A 40 mm ball bearing sits in an aluminium casting that grows away from it when hot. This piece must clamp the outer ring endwise so that it can't creep or shift.

- The outer ring stands 0.3 mm proud of the casting's face.
- The inner ring, 24.4 mm across, turns and must stay free, as must the 22 mm shaft.
- The casting has three M4 threads, equally spaced on a 52 mm circle, tightened to 1.5 N m.
- Behind the bearing's face there is room 8 mm deep and 70 mm across, screw heads included.
- Thrust on the bearing: up to 230 N.
- It runs inside a closed motor, at up to 100 °C.
- 1,500 a year.

Three M4 screws at 1.5 N m pull about 5.6 kN, far above the 230 N thrust, so clamping decides the plate. It must touch the ring and stay off the casting.

The screws pull 6.6 mm outside the ring's edge and try to dish the plate. At a screw hole that is 5,600 × 6.6 / 2π over 46 mm³, about 130 MPa, safe for S355. At 5 mm thick the rim tips by only some 0.06 mm, so the 0.3 mm gap stays open and all the force goes to the bearing. With 2.2 mm button heads it fills 7.2 of the 8 mm.

A flat ring suits laser cutting, with zinc against rust. The 34 mm bore covers the outer ring's face and clears the inner ring by 4.8 mm all round. The outside is 65 mm, which leaves over 4 mm beyond the 4.5 mm screw holes.

The part in FreeCAD (millimetres):

```python
"""Bearing retainer."""

import math
import FreeCAD as App
import Part
from FreeCAD import Vector

M4_CLEAR = 4.5
RELIEF_D = 34
RETAINER_D, RETAINER_T, RETAINER_CIRCLE = 65, 5, 52


def polar(r, angle):
    return r * math.cos(math.radians(angle)), r * math.sin(math.radians(angle))


def circle_of(d, count, first):
    return [polar(d / 2, first + 360 * k / count) for k in range(count)]


RETAINER_HOLES = circle_of(RETAINER_CIRCLE, 3, 90)

retainer = Part.makeCylinder(RETAINER_D / 2, RETAINER_T)
retainer = retainer.cut(Part.makeCylinder(RELIEF_D / 2, RETAINER_T + 2, Vector(0, 0, -1)))
for x, y in RETAINER_HOLES:
    retainer = retainer.cut(Part.makeCylinder(M4_CLEAR / 2, RETAINER_T + 2, Vector(x, y, -1)))

result = retainer
Part.show(result)
```
